A sliding rod leaves an actuator's body through this piece, which guides it, seals it and carries the end-of-stroke cushion. Take its front face as datum.

- Body: 27 mm H7 seat whose floor is 9.6 behind the datum; beyond it a 23 mm bore. A retaining ring bears on the front face.
- Rod: 15.91 mm diameter, sliding at up to 350 mm/s.
- Bronze guide bush: 18.05 outside, 8 long, to be held firmly.
- Rubber rod seal: 21.25 outside at its heel, which lies from 1 to 3.8.
- Cushion ring: 22.4 outside and 4 thick, seated at 17.1. Its inner lip is 17.9 in bore and 0.8 thick; the rest of its bore is 19.
- An overrun puts 0.6 J into the cushion.
- Dry air, 5 to 40 °C; 3,000 a year.

Every surface is round about one axis, so I turn it from 6061-T6 bar. Register, bush seat and seal groove are cut in one chucking, because the rod must run true to the body.

The register is 26.96 mm and 9.6 long, filling the space between seat floor and ring. Behind it a 22.6 tail enters the 23 mm bore with 0.2 clearance a side. The seal sits in a 21 × 3 groove behind a 19 mm mouth, squeezed by 0.25 on diameter. The bush is pressed into an 18 mm seat directly behind it, with 0.05 of interference.

At the rear, the cushion's lip snaps over an 18.8 nose into an 18 mm neck 1 mm long, so it needs no glue or screw. The nose is 1.7 long and the cushion stands 2.3 proud of it. The 16.4 bore behind the bush keeps the rod off the aluminium.

The model, in FreeCAD:

```python
"""Rod cover."""

import FreeCAD as App
import Part
from FreeCAD import Vector

SLIP = 0.04  # what comes off a spigot
LEAD_IN = 0.3  # chamfer on seats and spigots
FRONT_SEAT_D, FRONT_SEAT_L = 27, 13
RING_GROOVE_W = 1.3
RING_GROOVE_X = 2.1
ROD_COVER_X = RING_GROOVE_X + RING_GROOVE_W
ROD_COVER_FLANGE = FRONT_SEAT_L - ROD_COVER_X
ROD_COVER_L, ROD_COVER_TAIL_D, ROD_COVER_BORE = 17.1, 22.6, 16.4
SEAL_MOUTH_D, SEAL_LIP_L = 19, 1
SEAL_GROOVE_D, SEAL_GROOVE_W = 21, 3
BUSH_D = 18
BUSH_L = 8
BUSH_Z = SEAL_LIP_L + SEAL_GROOVE_W
NOSE_D, NOSE_L, NECK_D, NECK_L = 18.8, 1.7, 18, 1  # a bumper's lip snaps into the neck


def half_section(*corners):
    """The half section of a round piece, through corners (diameter, z)."""
    points = [Vector(d / 2, 0, z) for d, z in corners]
    return Part.Face(Part.makePolygon(points + points[:1]))


def rims(piece, *places):
    """The round edges about the axis at the places (diameter, z)."""
    circles = [e for e in piece.Edges if isinstance(e.Curve, Part.Circle)]
    return [e for e in circles for d, z in places
            if abs(2 * e.Curve.Radius - d) < 1e-3 and (e.Curve.Center - Vector(0, 0, z)).Length < 1e-3]


seat, end = FRONT_SEAT_D - SLIP, ROD_COVER_L + NOSE_L
cover = half_section(
    (SEAL_MOUTH_D, 0), (seat, 0), (seat, ROD_COVER_FLANGE), (ROD_COVER_TAIL_D, ROD_COVER_FLANGE),
    (ROD_COVER_TAIL_D, ROD_COVER_L), (NECK_D, ROD_COVER_L), (NECK_D, ROD_COVER_L + NECK_L),
    (NOSE_D, ROD_COVER_L + NECK_L), (NOSE_D, end), (ROD_COVER_BORE, end),
    (ROD_COVER_BORE, BUSH_Z + BUSH_L), (BUSH_D, BUSH_Z + BUSH_L), (BUSH_D, BUSH_Z),
    (SEAL_GROOVE_D, BUSH_Z), (SEAL_GROOVE_D, SEAL_LIP_L), (SEAL_MOUTH_D, SEAL_LIP_L),
).revolve(Vector(0, 0, 0), Vector(0, 0, 1), 360)
cover = cover.makeChamfer(LEAD_IN, rims(
    cover, (seat, 0), (seat, ROD_COVER_FLANGE), (ROD_COVER_TAIL_D, ROD_COVER_L),
    (NOSE_D, end), (SEAL_MOUTH_D, 0), (BUSH_D, BUSH_Z)))

result = cover
Part.show(result)
```
